The tool of a drum manipulator hangs on this spindle, turns on it without end and gets its air through it. Heights are from the brake disc's middle, upward positive.

- Two 32010 taper roller bearings (50 x 80 x 20) at 6 to 26 and 140 to 160. An M50 x 1.5 locknut, 11 high, goes on top.
- The housing between them has a 50.2 bore and four air ports at 43, 61, 79 and 97. Each needs its own sealed way to a G1/8 outlet below the disc, centred at -17.
- The tool's post, a 70 mm square tube with 6 mm walls, is welded on at -58.
- A 15 mm brake bracket, hollowed to a radius of 52 mm, is welded on at one side between -37.5 and -52.5.

Load: 1.2 kN m of bending, from a 250 kg drum 400 mm off the axis and the operator's push. Above, stay within 76 mm diameter. 40 a year.

Four air ways and a bending load must share a 50 mm shaft, so it is turned in one piece from S355, which also welds to the post.

Four ring galleries lie between five O-ring grooves, all cut to 46 mm. In the 50.2 bore a 2.5 mm ring is squeezed by 16%. From each gallery a 4 mm cross hole meets its own 12 mm duct. The ducts lie at 13 mm radius, leaving 4 mm of wall under the grooves. They start in a 44 mm recess at the foot, where they are plugged, and the longest is 143 mm deep. Flats on a 70 mm collar take the outlets.

The weakest section is the lowest groove, with all four ducts: about 1.04 kN m/7,300 mm³ = 142 MPa.

The foot widens to a 104 mm flange, which fits the bracket and leaves land for a fillet round the post. A 57.6 mm spigot centres the tube. The lower bearing's seat is 0.02 mm oversize; the upper one slides, so the locknut can set preload.

CAD program (CadQuery, mm):

```python
"""Swivel spindle."""

import cadquery as cq

G18 = (9.73, 0.907)
SWIVEL_BEARING = (50, 80, 20, 20, 15.5)  # ISO 355: d, D, T, B, C
SEAT = 0.02
EDGE_BREAK = 0.4
SWIVEL_SEAT = SWIVEL_BEARING[0] + SEAT
SWIVEL_SHANK = SWIVEL_BEARING[0]
SWIVEL_LOW = 6
SWIVEL_HIGH = 160
COLLAR_D = 70
COLLAR_Z = (-30, -8)
OUTLET_FLAT = 33.5
POST_TOP, POST_CAP_D, POST_SPIGOT, DUCT_WELL = -58, 104, (57.6, 8), (44, -43)  # the spindle's flange caps the post, with room for a fillet all round
GALLERIES, SWIVEL_SEALS = (43, 61, 79, 97), (34, 52, 70, 88, 106)
SPINDLE_END = POST_TOP - POST_SPIGOT[1]
SWIVEL_SPINDLE = [(0, SPINDLE_END), (POST_SPIGOT[0], SPINDLE_END, 1), (POST_SPIGOT[0], POST_TOP), (POST_CAP_D, POST_TOP, EDGE_BREAK), (POST_CAP_D, COLLAR_Z[0], 1), (COLLAR_D, COLLAR_Z[0], 2), (COLLAR_D, COLLAR_Z[1], 1),
                  (60, COLLAR_Z[1]), (60, SWIVEL_LOW, 0.5), (SWIVEL_SEAT, SWIVEL_LOW), (SWIVEL_SEAT, 26), (SWIVEL_SHANK, 28),
                  (SWIVEL_SHANK, SWIVEL_HIGH - 3), (47.5, SWIVEL_HIGH - 3), (47.5, SWIVEL_HIGH), (SWIVEL_SHANK, SWIVEL_HIGH), (SWIVEL_SHANK, SWIVEL_HIGH + 14, 1), (0, SWIVEL_HIGH + 14)]
SWIVEL_ROOT, SEAL_GROOVE_W, GALLERY_W = 46, 3.3, 5
DUCT_D, DUCT_R, DUCT_TURNS, OUTLET_Z, OUTLET_FLAT_L = 12, 13, (72, 144, 216, 288), -17, 18


def section_corners(corners):
    """The corners of a turned piece's section, in the XZ plane."""
    spots, points = [cq.Vector(c[0] / 2, c[1]) for c in corners], []
    for k, (corner, spot) in enumerate(zip(corners, spots)):
        neighbours = (spots[k - 1], spots[(k + 1) % len(spots)])
        points += [spot + (n - spot).normalized() * corner[2] for n in neighbours] if len(corner) > 2 else [spot]
    return points


spindle = cq.Workplane("XZ").polyline(section_corners(SWIVEL_SPINDLE)).close().revolve(360, (0, 0, 0), (0, 1, 0))
for heights, width in ((GALLERIES, GALLERY_W), (SWIVEL_SEALS, SEAL_GROOVE_W)):
    grooves = (
        cq.Workplane("XZ")
        .pushPoints([(SWIVEL_ROOT / 2 + 2.5, z) for z in heights])
        .rect(5, width)
        .revolve(360, (0, 0, 0), (0, 1, 0))
    )
    spindle = spindle.cut(grooves)
spindle = spindle.cut(
    cq.Workplane("XY", origin=(0, 0, SPINDLE_END)).circle(DUCT_WELL[0] / 2).extrude(DUCT_WELL[1] - SPINDLE_END)
)

for turn, z in zip(DUCT_TURNS, GALLERIES):  # each gallery has its own duct down to a G1/8 outlet on a flat
    outlet = cq.Workplane("YZ", origin=(OUTLET_FLAT, 0, OUTLET_Z))
    cuts = (
        outlet.rect(COLLAR_D, OUTLET_FLAT_L).extrude(COLLAR_D),
        cq.Workplane("XY", origin=(DUCT_R, 0, DUCT_WELL[1])).circle(DUCT_D / 2).extrude(z + 3 - DUCT_WELL[1]),
        cq.Workplane("YZ", origin=(SWIVEL_ROOT / 2, 0, z)).circle(4 / 2).extrude(DUCT_R - SWIVEL_ROOT / 2),
        outlet.circle(G18[0] / 2).extrude(-10),
        outlet.circle(6 / 2).extrude(DUCT_R - OUTLET_FLAT),
    )
    for tool in cuts:
        spindle = spindle.cut(tool.rotate((0, 0, 0), (0, 0, 1), turn))

result = spindle
```
